A small action camera slides sideways into a cradle on a drone and must sit there without rattling or creeping out. The camera's base is 60 mm wide and 22 mm deep, and the cradle's floor under it is 40 mm wide, and 22 mm deep between a front lip and a back wall. The gap between them is 1.7 mm, set by an arm over the top of the camera, and a 13 mm boss rises 1.2 mm from the floor, on the middle of its width and 10 mm from the cradle's back wall. The part that fills this gap sees rotor vibration, sun and damp, and is needed 100 times a year.

The gap needs something springy with a high grip, so the pad is cut from non-slip closed-cell EPDM sponge sheet, which stands sun and damp. A flat outline cut by laser needs no tool.

The sheet is 2 mm thick in a gap of 1.7 mm. The 0.3 mm of squeeze presses the camera against the arm above and takes up small differences between cameras, yet lets it be pushed in by hand: squeezed by 15%, soft sponge presses back with about 0.03 MPa, or 18 N over the pad's 613 mm². Solid EPDM of 50 Shore A, with a modulus of some 2.3 MPa, would press with over 200 N, so it must not take the sponge's place.

The pad is 40 mm wide, the full width of the cradle's floor, and 19 mm deep, 3 mm less than the camera, so that its edges stay clear of the cradle's front lip and back wall when the rubber bulges. Its corners are rounded to 2 mm. A 13.5 mm hole clears the boss by 0.25 mm all round, and places the pad, which is glued down so that the camera can slide over it.

The model, in build123d:

```python
"""Camera pad."""

from build123d import *

PAD_T = 2
CAMERA = (60, 22, 42)
CRADLE_BASE = (40, 3.3)
CRADLE_BOSS_D = 13
UP = (Align.CENTER, Align.CENTER, Align.MIN)


def make_pad(width, length, thickness):
    with BuildPart() as pad:
        with BuildSketch():
            RectangleRounded(width, length, 2)
        extrude(amount=thickness)
    return pad.part


CAMERA_PAD, CAMERA_PAD_HOLE = (CRADLE_BASE[0], CAMERA[1] - 3), CRADLE_BOSS_D + 0.5

with BuildPart() as pad:
    add(make_pad(*CAMERA_PAD, PAD_T))
    Cylinder(CAMERA_PAD_HOLE / 2, PAD_T, align=UP, mode=Mode.SUBTRACT)

result = pad.part
```
